A spray robot swings about its vertical waist by a toothed belt, and this is the large wheel on the waist shaft. It runs inside a clean, dry base.

- Belt: 8 mm pitch HTD, 21 mm wide, 1,280 mm long, from a flanged 24-tooth pulley 257 mm away. The wheel turns once for six turns of the pulley.
- Shaft: a keyless clamping bush, 85 mm inside and 125 mm outside, 18 mm long without its screw heads, presses on the wheel's bore with 80 MPa.
- End stop: a steel block with a 76 × 30 mm foot stands on the upper face, centred 145 mm from the axis and held by two M10 screws 26 mm apart. It takes blows of about 8 kN along the swing.
- Drive torque: 250 Nm at peak.
- Quantity: 30 a year.

Six to one from 24 teeth means 144 teeth, 365.3 mm over the tips. The wheel is 24 mm wide, so the belt has 1.5 mm to spare on each side; the small pulley's flanges guide it.

The clamping bush decides the hub. With solid metal out to 256 mm, 80 MPa in the 125 mm bore gives 130 MPa of hoop stress, or 210 MPa combined with the pressure, under the 276 MPa yield of 6061-T6. A hub of only 180 mm would reach about 309 MPa and give way. So the six lightening windows are small, 40 mm, and lie far out on a 296 mm circle. They leave 11 mm of rim under the tooth grooves.

The stop block stands between two windows, with its M10 threads through the full 24 mm.

It is milled from plate: bore, windows and tooth grooves share one setting, so the teeth run true to the bore.

The part in build123d (millimetres):

```python
"""Waist wheel."""

import math
from functools import cache
from build123d import *

X = Vector(1, 0, 0)
Z = Vector(0, 0, 1)
CUT = Mode.SUBTRACT


def polar(radius, angle):
    return radius * math.cos(math.radians(angle)), radius * math.sin(math.radians(angle))


def ring(number, diameter, start=0.0):
    return [polar(diameter / 2, start + 360 * k / number) for k in range(number)]


def grid(xs, ys):
    return [(x, y) for x in xs for y in ys]


def both(size):
    return -size, size


def shifted(points, dx, dy):
    return [(x + dx, y + dy) for x, y in points]


STOP_R = 145
STOP_BLOCK_SCREWS = grid(both(13), [0])
WHEEL_W = 24
BELTS = {8: (0.69, 2.6), 5: (0.57, 1.7)}  # HTD pitch: pitch line over the tips, back
GROOVES = {8: (2.65, 3.6, 7, 0.9), 5: (1.6, 2.2, 6, 0.5)}  # ISO 13050, H8M and H5M: radius at the bottom, depth, angle of the flanks, radius at the tips
WAIST_TEETH = (24, 144)
BUSHES = {"waist": (85, 125), "arm": (40, 65)}  # keyless clamping bushes; in the aluminium wheels their screws get two thirds of the catalogue torque
WHEEL_WINDOWS = {"waist": (296, 40), "arm": (162, 30)}  # circle, diameter; the hub inside them bears the clamping bush's pressure


def outline(points, plane=Plane.XY):
    """A polygon; a third number rounds that corner."""
    with BuildSketch(plane) as sketch:
        Polygon(*[p[:2] for p in points], align=None)
        for x, y, radius in (p for p in points if len(p) > 2):
            fillet(sketch.vertices().sort_by_distance((x, y, 0))[0], radius)
    return sketch.sketch


def toward(a, b, distance):
    share = distance / math.dist(a[:2], b[:2])
    return a[0] + (b[0] - a[0]) * share, a[1] + (b[1] - a[1]) * share


def turned(profile, lead_in=0.5, plane=Plane.XY, mode=Mode.ADD):
    """Revolves a half section (radius, z), drawn counter-clockwise; square outside corners get their lead-in."""
    points = []
    for a, b, c in zip(profile[-1:] + profile, profile, profile[1:] + profile[:1]):
        turn = (b[0] - a[0]) * (c[1] - b[1]) - (b[1] - a[1]) * (c[0] - b[0])
        legs = math.dist(a, b), math.dist(b, c)
        square = turn > 0.99 * legs[0] * legs[1]
        points += [toward(b, a, lead_in), toward(b, c, lead_in)] if lead_in and square and b[0] and min(legs) > 1.9 * lead_in else [b]
    revolve(outline(points, Plane(plane.origin, plane.x_dir, -plane.y_dir)), Axis(plane.origin, plane.z_dir), mode=mode)


def steps(start, outside, inside=()):
    """A half section from (diameter, z at which it ends) along the outside and along the bore."""
    def run(lengths):
        ends = [start] + [z for _, z in lengths]
        return [(d / 2, z) for k, (d, _) in enumerate(lengths) for z in ends[k:k + 2]]
    return run(outside) + run(inside or [(0, outside[-1][1])])[::-1]


def sink(points, plane, profile):
    with BuildPart(mode=Mode.PRIVATE) as tool:
        turned(profile, 0)
    add([plane.location * Pos(*p) * tool.part for p in points], mode=CUT)


def holes(points, d, depth, plane):
    sink(points, plane, steps(-depth, [(d, 0)]))


def top(z):
    return Plane.XY.offset(z)


def pulley_d(teeth, pitch):
    return round(teeth * pitch / math.pi - 2 * BELTS[pitch][0], 2)


def groove(tip, form, z=0.0):
    """The edges of one tooth space on +x, counter-clockwise round the wheel: tip radius, flank, round bottom, flank, tip radius."""
    bottom, depth, angle, corner = form
    centre, flank = Vector(tip / 2 - depth + bottom, 0, z), Vector(*polar(1, angle))
    across = Z.cross(flank)
    start = centre + across * (bottom + corner)
    run = math.sqrt((tip / 2 - corner) ** 2 - start.dot(across) ** 2) - start.dot(flank)
    fillet_centre = start + flank * run
    low, high = centre + across * bottom, fillet_centre - across * corner
    crest = fillet_centre + Vector(fillet_centre.X, fillet_centre.Y).normalized() * corner
    middle = fillet_centre + (high + crest - fillet_centre * 2).normalized() * corner
    other = lambda p: Vector(p.X, -p.Y, z)
    return [Edge.make_three_point_arc(other(crest), other(middle), other(high)), Edge.make_line(other(high), other(low)),
            Edge.make_three_point_arc(other(low), centre - X * bottom, low), Edge.make_line(low, high), Edge.make_three_point_arc(high, middle, crest)]


def toothed(tip, teeth, form, low, high):
    """A wheel with tooth spaces of this form; a tooth stands on +x."""
    space = [edge.rotate(Axis.Z, 180 / teeth) for edge in groove(tip, form, low)]
    start = space[0] @ 0
    tooth = [Edge.make_three_point_arc((start.X, -start.Y, low), (tip / 2, 0, low), start), *space]
    extrude(Face(Wire([edge.rotate(Axis.Z, 360 * k / teeth) for k in range(teeth) for edge in tooth])), high - low, dir=Z)


def belt_teeth(teeth, pitch, low, high):
    toothed(pulley_d(teeth, pitch), teeth, GROOVES[pitch], low, high)


def belt_wheel(teeth, seat, windows):
    belt_teeth(teeth, 8, 0, WHEEL_W)
    holes([(0, 0)], seat, WHEEL_W, top(WHEEL_W))
    holes(ring(6, windows[0]), windows[1], WHEEL_W, top(WHEEL_W))


@cache
def make_waist_wheel():
    with BuildPart() as wheel:
        belt_wheel(WAIST_TEETH[1], BUSHES["waist"][1], WHEEL_WINDOWS["waist"])
        holes(shifted(STOP_BLOCK_SCREWS, 0, STOP_R), 10, WHEEL_W, top(WHEEL_W))
    return wheel.part


result = make_waist_wheel()
```
